Job: hold an upright rod that carries the air nozzle of a soldering robot's tip cleaner. The user sets the rod's height and direction by hand, without tools, and it then stays put.

Interfaces, from a point on the outside of the cleaner's front wall (x right, y back, z up, mm):

- Wall: 1.5 thick, with M3 threads at x ±6.5, z 7. It reaches 26 above the datum, 55 below, 21 to the left and 23 to the right.
- Rod: 5 mm across, upright, at x 0, y −7.5.
- The hand reaches the setting from the right.
- The air tube may tug sideways with 2 N, 50 mm from the rod's axis.

Solder dust and flux are about. Quantity: 300 a year.

A small block with a bore and a thumb screw is enough. I mill it from aluminium 6061-T6, 20 × 13 × 24 mm, with the cross holes drilled in a jig.

The bore is 5.1 mm, so the rod slides and turns freely but leans little. It runs the block's full 24 mm height. The tube's tug, 2 N × 50 mm = 0.1 N m, tries to turn the rod. Tightened to 0.15 N m, the thumb screw presses with about 0.15 / (0.2 × 0.003) = 250 N, and a friction of 0.15 on both sides of the rod holds 2 × 0.15 × 250 × 0.0025 = 0.19 N m.

Two M3 screws pass through the 13 mm depth into the wall, one on each side of the rod, with 2.2 mm of metal between hole and bore. They sit at z 7. The thumb screw's thread enters from the right at z −6, because at the same height it would run into the right-hand screw. It has over 7 mm of M3 thread before it meets the rod.

The part in OpenSCAD (millimetres):

```openscad
// Nozzle clamp.

$fn = 96;

CLEARANCE_M3 = 3.4;
BLOW_CLAMP = [20, 13, 24];
BLOW_ROD_Y = -7.5;
ROD_D = 5;
ROD_HOLE = 5.1;
BLOW_THUMB_D = 3;
eps = 0.01;

// A rectangle with round corners.
module window(size, r = 1) {
    offset(r) offset(delta = -r) square(size, center = true);
}

// Holds the air nozzle's rod on the cleaner's front wall.
module nozzle_clamp() {
    width = BLOW_CLAMP[0];
    depth = BLOW_CLAMP[1];
    height = BLOW_CLAMP[2];

    difference() {
        rotate([90, 0, 0])
            linear_extrude(depth)
                window([width, height], 2);

        // Rod
        translate([0, BLOW_ROD_Y, 0])
            cylinder(d = ROD_HOLE, h = height + 2 * eps, center = true);

        // Clearance holes
        for (side = [-1, 1])
            translate([side * 6.5, eps, 7])
                rotate([90, 0, 0])
                    cylinder(d = CLEARANCE_M3, h = depth + 2 * eps);

        // Tapped hole for the thumb screw, through the wall to the rod
        translate([ROD_D / 2 + 8, BLOW_ROD_Y, -6])
            rotate([0, -90, 0])
                cylinder(d = BLOW_THUMB_D, h = 8 + ROD_D / 2);
    }
}

nozzle_clamp();
```
